A thin-walled gear cup is bolted down through the boss in its floor. Something has to lie between the screw heads and that boss, to spread their force and save its surface.

- Boss: 52 mm outside, 26 mm bore, 6.8 mm thick, flat, with eight 9 mm holes on a 40 mm circle.
- Screws: eight M8 x 20 cap screws, class 12.9, heads 13 mm across and 8 high. Below the boss they pass a 3 mm disc, then enter steel threads, where they need at least 8 mm.
- A wave generator spins 17 mm above the boss's face; nothing may touch it.
- The joint passes up to 433 N m. It runs in grease, and no chips may get loose.
- One per robot, 300 robots a year.

Single washers don't fit. An M8 washer is 16 mm across, but the boss is a band only 13 mm wide, and neighbouring screws stand 40 × sin 22.5° = 15.3 mm apart. One ring for all eight solves that and can't be left out at one screw.

It copies the boss: 52 mm outside, 26 mm inside, eight 9 mm holes. At 1.5 mm thick it leaves 20 - 1.5 - 6.8 - 3 = 8.7 mm of screw in the thread, above the 8 asked. The heads end 9.5 mm above the boss, 7.5 mm short of the wave generator.

Half-hard stainless 301 sheet needs no plating that could flake into the grease. The ring is laser-cut, with no tool to pay for, and tumbled to take off burrs that would hold it off the boss or break loose later.

The more common soft 304 would be too weak under the heads. With a friction of 0.1 in grease, 433 N m takes 433 / (0.1 × 0.020 × 8) = 27,000 N from each screw. A head bears on π/4 × (13² - 9²) = 69 mm², so it presses with 390 MPa, and soft 304 yields at about 210 MPa: the heads could sink in, and the screws would then lose their pull. Half-hard 301 yields at about 760 MPa, 1.9 times the pressure.

The model, in CadQuery:

```python
"""Shoulder cup washer."""

import cadquery as cq

CLEAR = {2: 2.4, 3: 3.4, 4: 4.5, 5: 5.5, 6: 6.6, 8: 9, 10: 11}

# strain wave reducer, high-torque cup component set 32, 100 to 1, 178 N m
boss = 52
boss_bore = 26
flex_m, flex_count, flex_pcd = 8, 8, 40

CUP_WASHER = 1.5  # half-hard stainless 301 sheet; soft 304 would yield under the screw heads

washer = (
    cq.Workplane("XY")
    .circle(boss / 2)
    .circle(boss_bore / 2)
    .polarArray(flex_pcd / 2, 0, 360, flex_count)
    .circle(CLEAR[flex_m] / 2)
    .extrude(CUP_WASHER)
)

result = washer
```
